Where an isolator makes and breaks 20 A at up to 690 V, the current passes between pairs of small tips. Twelve are fitted to each switch, which makes 120,000 a year, all alike.

Each tip is fixed for good in a 2.1 mm hole through 2 mm thick brass, either in a fixed blade or in the moving bridge opposite. With the switch open, the two brass faces are 5.0 mm apart, and 3.4 mm of that must remain as the air gap. Behind the blade the housing leaves a recess 0.8 mm deep and 3.4 mm wide.

A spring closes the pair with 2.8 N. The bridge can land slightly tilted. Together a pair may lose 1 mm to arcing over its life. If two tips weld, the switch tears them apart with an estimated 330 N on each.

Arcing and welding decide the material: silver-nickel, which conducts well and resists both better than pure silver. The tip is a rivet, cold-headed from drawn wire, which is ductile enough to be staked in the brass so that its shank fills the hole.

The two brass faces are 5.0 mm apart and 3.4 mm must stay open, which leaves 0.8 mm for each head. If a pair loses 1 mm, shared evenly, 0.3 mm of silver is left on each side. The head is 4 mm across and crowned by 0.15 mm, so a tilted bridge still touches near the middle and not on an edge.

The staked tail is 3 mm across and 0.6 mm high and fits the recess behind the blade with 0.2 mm to spare. It must hold when welded tips are torn apart. The 2.1 mm shank has 3.5 mm² of section, so 330 N pulls it with about 95 MPa.

CAD program (OpenSCAD, mm):

```openscad
// Contact tip. A contact rivet, as staked in blade or bridge.

$fn = 96;

CONTACT_T = 2;
TIP_D = 4;
TIP_H = 0.8;
TIP_CROWN = 0.15;
RIVET_HOLE = 2.1;
TAIL_D = 3;
TAIL_H = 0.6;

CROWN_R = (pow(TIP_D / 2, 2) + pow(TIP_CROWN, 2)) / (2 * TIP_CROWN);
CROWN_STEPS = 16;

// A crowned head on z = 0.
module head() {
    sweep = asin(TIP_D / 2 / CROWN_R);
    rotate_extrude()
        polygon(concat(
            [[0, 0], [TIP_D / 2, 0]],
            [for (i = [CROWN_STEPS : -1 : 0])
                let (a = sweep * i / CROWN_STEPS)
                [CROWN_R * sin(a), TIP_H - CROWN_R * (1 - cos(a))]]
        ));
}

union() {
    head();

    // Shank, running into the head and the tail
    translate([0, 0, -CONTACT_T - TAIL_H / 2])
        cylinder(d = RIVET_HOLE, h = CONTACT_T + TAIL_H / 2 + TIP_H / 2);

    // Staked tail
    translate([0, 0, -CONTACT_T - TAIL_H])
        cylinder(d = TAIL_D, h = TAIL_H);
}
```
